- Driven gear on the input of a robot's forearm reducer. It also houses the rear bearing of a second shaft that runs through its middle.
- Datum: the shoulder on the reducer's hollow input; distances count rearwards. The seat is 45 mm across and 15 mm long, with a key 8 mm wide.
- Pinion: module 1.5, 32 teeth, 20 degrees, face from 13 to 27 mm, axis 78.75 mm away.
- The second shaft's bearing, 30 x 55 x 13, stands from 19 to 32 mm and carries about 500 N.
- A fixed plate with a 64 mm bore surrounds the first 10 mm. Another gear turns from 34 mm on.
- 25 N m peak, about 1,540 rpm, in grease. No flank grinding in house.
- 300 a year.

Axis distance and pinion call for 2 x 78.75 / 1.5 - 32 = 73 teeth, 112.5 mm across the tips. They are 12 mm wide and start at 14 mm, inside the pinion's face.

One hub does two jobs. Its first 16 mm are bored 0.04 mm under the 45 mm seat, so the gear grips as well as being keyed. The rest opens to 55 mm for the bearing, which lies partly under the teeth and needs no bracket of its own.

The hub is 62 mm across. That clears the plate's bore by 1 mm and leaves a 3.5 mm wall round the bearing. It ends at 32 mm, 2 mm short of the next gear.

Heat-treated 42CrMo4 is hobbed to size, and the seats are ground. Nitriding then hardens the flanks without the distortion of a quench.

The model, in FreeCAD:

```python
"""Roll gear."""

import math
import FreeCAD as App
import Part
from FreeCAD import Vector

Z = Vector(0, 0, 1)
LEAD_IN = 0.5


def polar(radius, angle):
    return radius * math.cos(math.radians(angle)), radius * math.sin(math.radians(angle))


ROLL_HUB = 45  # input end that takes a gear
KEY_WIDTH, KEY_SUNK = 8, 5
KEYWAY_TOP = 0.3  # room over a key
BEARING_D = 55
GRIP = 0.02
BACKLASH = 0.02  # modules off each tooth: 0.10 mm in the mesh of axis 1, which is 0.06 mm at full reach, and 0.06 mm in the meshes of axes 4 and 6
CASE_FLOOR = 218
CASE_FRONT = 280
BEND_GEAR_WIDTH = 12
MODULE, TEETH, WIDTH = 1.5, 73, 12
BEND_GEAR_X, ROLL_GEAR_X = CASE_FLOOR + 26, CASE_FLOOR + 46
ROLL_GEAR_HUB, ROLL_HUB_FRONT, REAR_BEARING_X = 62, CASE_FRONT + 10, BEND_GEAR_X + BEND_GEAR_WIDTH + 2  # the hollow shaft's rear bearing lies in the roll gear's hub, right beside the bend gear


def half_tooth(module, teeth, radius):
    """Half the angle of a 20 degree involute tooth at a radius, in degrees."""
    involute, base = (lambda a: math.tan(a) - a), module * teeth / 2 * math.cos(math.radians(20))
    return math.degrees((math.pi / 2 - BACKLASH) / teeth + involute(math.radians(20)) - involute(math.acos(base / radius)))


def gear_face(m, teeth):
    """A spur gear with a tooth on +x."""
    step = 360 / teeth
    pitch = m * teeth / 2
    root, radii, edges = pitch - 1.25 * m, (pitch - 0.95 * m, pitch - 0.1 * m, pitch + m), []
    foot = half_tooth(m, teeth, radii[0]) + math.degrees(0.2 * m / root)
    for k in range(teeth):
        rising, falling = [[Vector(*polar(r, k * step + side * half_tooth(m, teeth, r)), 0) for r in radii] for side in (-1, 1)]
        feet = [Vector(*polar(root, k * step + a), 0) for a in (-foot, foot, step - foot)]
        edges += [Part.makeLine(feet[0], rising[0]), Part.Arc(*rising).toShape(), Part.makeLine(rising[2], falling[2]),
                  Part.Arc(*falling[::-1]).toShape(), Part.makeLine(falling[0], feet[1]), Part.makeLine(feet[1], feet[2])]
    return Part.Face(Part.Wire(edges))


at = ROLL_HUB_FRONT - ROLL_GEAR_X - WIDTH  # teeth from z = at; a hub from z = 0
end = at + WIDTH
length = ROLL_HUB_FRONT - REAR_BEARING_X
bore = (ROLL_HUB - 2 * GRIP) / 2
hub = ROLL_GEAR_HUB / 2
well, well_from = BEARING_D / 2, 16  # a counterbore for a bearing
outside = MODULE * (TEETH + 2) / 2 + 1
chamfer = 0.3
fillet = 1

# The turned blank of the gear
points = [
    (hub + fillet, at),
    (outside, at),
    (outside, end),
    (hub, end),
    (hub, length),
    (well + LEAD_IN, length),
    (well, length - LEAD_IN),
    (well, well_from),
    (bore, well_from),
    (bore, chamfer),
    (bore + chamfer, 0),
    (hub, 0),
    (hub, at - fillet),
]
corners = [Vector(r, 0, z) for r, z in points]
crown = Vector(hub + fillet - fillet * math.sqrt(0.5), 0, at - fillet + fillet * math.sqrt(0.5))
arc = Part.Arc(corners[-1], crown, corners[0]).toShape()
profile = Part.Face(Part.Wire(Part.makePolygon(corners).Edges + [arc]))
blank = profile.revolve(Vector(0, 0, 0), Z, 360)

gear = gear_face(MODULE, TEETH).extrude(Z * length).common(blank)

keyway_reach = bore - KEY_SUNK + KEY_WIDTH + KEYWAY_TOP
keyway = Part.makeBox(keyway_reach, KEY_WIDTH, length, Vector(0, -KEY_WIDTH / 2, 0))

result = gear.cut(keyway)
Part.show(result)
```
